A servo's output shaft must carry 3.3 N m at stall and 118 N sideways at its upper end, outdoors. Heights from its lower end: a plastic D coupler (3.9 mm bore, flat 1.35 mm from the axis) at 0 to 2.5 mm, ball bearings of 7 mm bore with 8.9 mm inner rings at 2.5 to 6 and 21 to 24.5 mm, a steel gear with a 10 mm bore flattened at 4.2 mm from 12.1 to 17.1 mm, a 5.6 x 1.2 mm rubber ring in a 7.8 mm seat at 26 mm, and a 25-tooth, 5.9 mm horn held by an M2.5 screw above 28 mm. Both bearings must slip off by hand, with 0.3 mm of end play, on 20,000 shafts a year.

Every neighbour sits on one axis, so the shaft is turned from half-hard brass bar, and flats and spline are milled afterwards. The weakest section is the spline's root, 5.3 mm round a 2.5 mm hole: 16 x 3,300 x 5.3 / (3.14 x (5.3⁴ - 2.5⁴)) = 120 MPa in shear. Half-hard brass carries that.

The journals are 6.99 mm at most: a 7 mm bearing's bore may be 0.008 mm under size, which leaves 0.002 mm. Turned between 6.98 and 6.99 mm, they let every bearing slip off. Shoulders of 8.2 mm touch only the inner rings, and the upper one stops 0.3 mm short for end play.

The gear comes on from above, over the 8.2 mm hub, and seats on an 11.6 mm flange. Its seat is knurled to 10.08 mm with a flat 4.22 mm from the axis, just outside the hub.

The sealing ring runs on a plain 5.9 mm shank without a groove, so no notch weakens it. A 1 mm fillet eases the step from the journal. The coupler's 4 mm stub has its flat on the same side as the gear's.

The part in build123d (millimetres):

```python
"""Output shaft. Stub, journals, gear seat and spline; z = 0 is the stub's end, and both flats face -y."""

from build123d import *

LEAD_IN = 0.3
FACE_1, FACE_2, FACE_3, FACE_4 = 1.6, 2, 2.5, 5  # wheels' widths
END_PLAY, EDGE = 0.3, 0.2  # over each stack of gears, which scatters by 0.26; broken edges
FAST_GAP, GEAR_GAP = 0.9, 0.8  # over wheel 1, and between the other gears, each resting on its thrust face
FILM = 0.02  # grease on a thrust face
WHEEL_1_Z = 33.6
WHEEL_2_Z = WHEEL_1_Z + FACE_1 + FAST_GAP
PINION_3_Z = OUTPUT_Z = WHEEL_2_Z + FACE_2 + GEAR_GAP
WHEEL_3_Z = OUTPUT_Z + FACE_4 + GEAR_GAP
TRAIN_TOP = WHEEL_3_Z + FACE_3
KNURL_PRESS = 0.08  # interference of all knurls except the motor shaft's; they are drawn plain at their crests
ROOF_BUSH_Z = TRAIN_TOP + END_PLAY
DECK_Z, DECK_T = 30.8, 2
DECK_TOP = DECK_Z + DECK_T
SPLINE_TEETH, SPLINE_D, SPLINE_ROOT_D, SPLINE_Z, SPLINE_TOP = 25, 5.9, 5.3, 54.6, 58.9  # 25T servo horn spline: 90 degree V flutes, teeth half a pitch thick at 5.65
SHANK_FILLET = 1  # where the plain shank, which carries the shaft ring, leaves the journal
HORN_THREAD, HORN_THREAD_L = 2.5, 5  # M2.5 horn screw
BEARING_BORE = 7
BEARING_W = 3.5
JOURNAL_PLAY = 0.01
JOURNAL_D = BEARING_BORE - JOURNAL_PLAY
LOWER_BEARING_Z, UPPER_BEARING_Z = DECK_TOP - BEARING_W, ROOF_BUSH_Z + LEAD_IN
HUB_D, HUB_Z = 8.2, UPPER_BEARING_Z - END_PLAY  # shoulders for the inner rings; the end play keeps the case screws' load off the balls
SEAT_D, SEAT_FLAT, FLAT_PRESS = 10, 4.2, 0.02  # the gear's knurled seat, its flat from the axis, and the flat's interference
FLANGE_D, FLANGE_H = 11.6, 1.5  # the gear is pressed down onto it
DRIVE_D, DRIVE_FLAT, DRIVE_L = 4, 1.4, 2.5  # stub for the coupler
SHAFT_Z = LOWER_BEARING_Z - DRIVE_L
HIGH = (Align.CENTER, Align.CENTER, Align.MAX)


def turned(profile):
    """A round body from its half section of (diameter, z) points."""
    with BuildPart() as body:
        with BuildSketch(Plane.XZ):
            Polygon(*[(d / 2, z) for d, z in profile], align=None)
        revolve(axis=Axis.Z)
    return body.part


def shaft_outline():
    """The output shaft's (diameter, height) from the stub's end up to the spline's; heights are those in the servo."""
    seat_d, seat_top, journal_top = SEAT_D + KNURL_PRESS, OUTPUT_Z + FACE_4, UPPER_BEARING_Z + BEARING_W
    return [(DRIVE_D - 2 * LEAD_IN, SHAFT_Z), (DRIVE_D, SHAFT_Z + LEAD_IN), (DRIVE_D, LOWER_BEARING_Z),
            (JOURNAL_D - 2 * LEAD_IN, LOWER_BEARING_Z), (JOURNAL_D, LOWER_BEARING_Z + LEAD_IN), (JOURNAL_D, DECK_TOP), (HUB_D, DECK_TOP), (HUB_D, OUTPUT_Z - FLANGE_H),
            (FLANGE_D, OUTPUT_Z - FLANGE_H), (FLANGE_D, OUTPUT_Z), (seat_d, OUTPUT_Z), (seat_d, seat_top - LEAD_IN), (seat_d - 2 * LEAD_IN, seat_top),
            (HUB_D, seat_top), (HUB_D, HUB_Z), (JOURNAL_D, HUB_Z), (JOURNAL_D, journal_top), (SPLINE_D, journal_top + (JOURNAL_D - SPLINE_D) / 2),
            (SPLINE_D, SPLINE_TOP - EDGE), (SPLINE_D - 2 * EDGE, SPLINE_TOP)]


def spline_flute():
    """A 90 degree V that opens toward +x, with its root along z, and runs out in a cone under z = 0."""
    deep = SPLINE_D - SPLINE_ROOT_D
    with BuildPart() as flute:
        with BuildSketch():
            Polygon((0, 0), (deep, -deep), (deep, deep), align=None)
        extrude(amount=SPLINE_TOP - SPLINE_Z)
        with BuildSketch():
            Polygon((0, 0), (deep, 0), (deep, deep), align=None)
        revolve(axis=Axis.X, revolution_arc=-180)
    return flute.part


outline = [(d, z - SHAFT_Z) for d, z in shaft_outline()]
top, shank = outline[-1][1], outline[-3][1]
with BuildPart() as shaft:
    add(turned([(0, 0), *outline, (0, top)]))
    fillet(shaft.edges().filter_by(GeomType.CIRCLE).filter_by_position(Axis.Z, shank - FILM, shank + FILM), SHANK_FILLET)
    with Locations((0, 0, SPLINE_Z - SHAFT_Z)), PolarLocations(SPLINE_ROOT_D / 2, SPLINE_TEETH, start_angle=-90):
        add(spline_flute(), mode=Mode.SUBTRACT)
    with Locations((0, 0, top)):
        Cylinder(HORN_THREAD / 2, HORN_THREAD_L, align=HIGH, mode=Mode.SUBTRACT)
    for flat, z, length in ((DRIVE_FLAT, 0, DRIVE_L), (SEAT_FLAT + FLAT_PRESS, OUTPUT_Z - SHAFT_Z, FACE_4)):
        with Locations((0, -flat, z)):
            Box(SEAT_D, SEAT_D, length, align=(Align.CENTER, Align.MAX, Align.MIN), mode=Mode.SUBTRACT)

result = shaft.part
```
